Here is the half of the upper swashplate that turns with the upper rotor and passes pitch commands to it. Five a year.

Datum: the mast axis and the swashplate's centre plane. On that plane, inside the part, sits a spherical bearing's race, 22 mm outside and 7 wide. Round the part, on the same plane, goes a thin ball bearing, 30 mm bore and 7 wide. Both are slid on from below and must not come off.

Four ball studs with M3 threads 4.5 long screw in radially, 11 mm above the plane, each seating 5 mm inside its ball's centre. Three balls are at 44 mm radius, 120° apart. The fourth is at 34 mm, 53° anticlockwise from one of them, seen from above.

Each of the three outer balls carries up to 85 N up or down. The part turns at 1,310 rpm and tilts a few degrees.

Both bearings share one centre, so two seats lie back to back on one sleeve and must be concentric. That makes it a turned part, with its arms milled afterwards.

The sleeve is 22.03 mm inside and 29.97 outside; the gaps are for retaining compound. Each ring stops against a shoulder on top and is held by a snap ring below. The two grooves leave 2.85 mm of wall between them.

Above the bearings a 7 mm flange lies centred on the balls' height. It is milled to a core of 18 mm radius and four arms 8 mm wide, ending 5 mm short of the ball centres. An M3 thread, 6 deep, has 2 mm of metal above and below.

At 85 N over the 26 mm from core to ball, an arm bends with 2.2 N m, about 34 MPa. 7075 carries that comfortably through every turn.

The part in CadQuery (millimetres):

```python
"""Upper swash ring."""

from math import asin, degrees, hypot
import cadquery as cq

PITCH = {3: 0.5}
LEAD_IN = 0.4
BOND = 0.03
SNAP_RINGS = {22: (22.8, 1), 30: (28.5, 1.5)}  # flat-wire rings without lugs, for shafts or (groove larger than the seat) bores: groove, thickness
GROOVE_PLAY = 0.1
B6806 = (30, 42, 7)
GE12 = (12, 22, 7, 18, 10)  # also the ball's diameter and width
BALL_OUT = 5
DRIVER_R = 34
TOP_Z = 11
TOP_R = 44  # the long links stand upright instead of drawing in, so that both rotors get nearly the same cyclic
LONG_LINK_ANGLE = -155
UPPER_DRIVER_ANGLE = 128
UPPER_DRIVER_OFFSET = 6
UPPER_DRIVER_BALL = UPPER_DRIVER_ANGLE + degrees(asin(UPPER_DRIVER_OFFSET / DRIVER_R))
SWASH_ARM_W, TOP_CORE = 8, 18
UPPER_SWASH_RING = [(22 + BOND, -6.5), (30 - BOND, -6.5), (30 - BOND, 3.5), (33.5, 3.5), (33.5, 7.5), (2 * (TOP_R - BALL_OUT), 7.5),
                    (2 * (TOP_R - BALL_OUT), 14.5), (26, 14.5), (20, 6), (20, 3.5), (22 + BOND, 3.5)]
RETAINED = [(22, -GE12[2] / 2), (30, -B6806[2] / 2)]  # seat, upper edge of the groove
THIRDS = (0, 120, 240)


def radial_tap(radius, angle, z, d, depth):
    """Blind threads; the tap drill runs two pitches further."""
    face = cq.Workplane("YZ", origin=(radius, 0, z))
    thread = face.circle(d / 2).extrude(-depth)
    drill = face.circle((d - PITCH[d]) / 2).extrude(-(depth + 2 * PITCH[d]))
    return thread.union(drill).rotate((0, 0, 0), (0, 0, 1), angle)


def ring_groove(d, face):
    """The groove of the ring for that seat, below face."""
    size, thickness = SNAP_RINGS[d]
    width = thickness + GROOVE_PLAY
    radii = sorted((size / 2, d - size / 2))
    return cq.Workplane("XY", origin=(0, 0, face - width)).circle(radii[1]).circle(radii[0]).extrude(width)


def swash_plan(core, arms):
    """A round core with arms (angle, length, width)."""
    plan = cq.Workplane("XY").circle(core).extrude(20, both=True)
    for angle, length, width in arms:
        arm = cq.Workplane("XY").box(length, width, 40, centered=(False, True, True))
        plan = plan.union(arm.rotate((0, 0, 0), (0, 0, 1), angle))
    return (
        plan.edges("|Z")
        .filter(lambda e: hypot(e.Center().x, e.Center().y) < core + 0.01 and abs(e.Center().y) > 0.01)
        .fillet(3.5)
    )


arms = [(a + LONG_LINK_ANGLE, TOP_R, SWASH_ARM_W) for a in THIRDS] + [(UPPER_DRIVER_BALL, DRIVER_R - BALL_OUT, SWASH_ARM_W)]

ring = (
    cq.Workplane("XZ")
    .polyline([(d / 2, z) for d, z in UPPER_SWASH_RING])
    .close()
    .revolve(360, (0, 0), (0, 1))
    .faces("<Z")
    .edges()
    .chamfer(LEAD_IN)
)
for d, face in RETAINED:
    ring = ring.cut(ring_groove(d, face))
ring = ring.intersect(swash_plan(TOP_CORE, arms))
for a in THIRDS:
    ring = ring.cut(radial_tap(TOP_R - BALL_OUT, a + LONG_LINK_ANGLE, TOP_Z, 3, 6))
ring = ring.cut(radial_tap(DRIVER_R - BALL_OUT, UPPER_DRIVER_BALL, TOP_Z, 3, 6))

result = ring
```
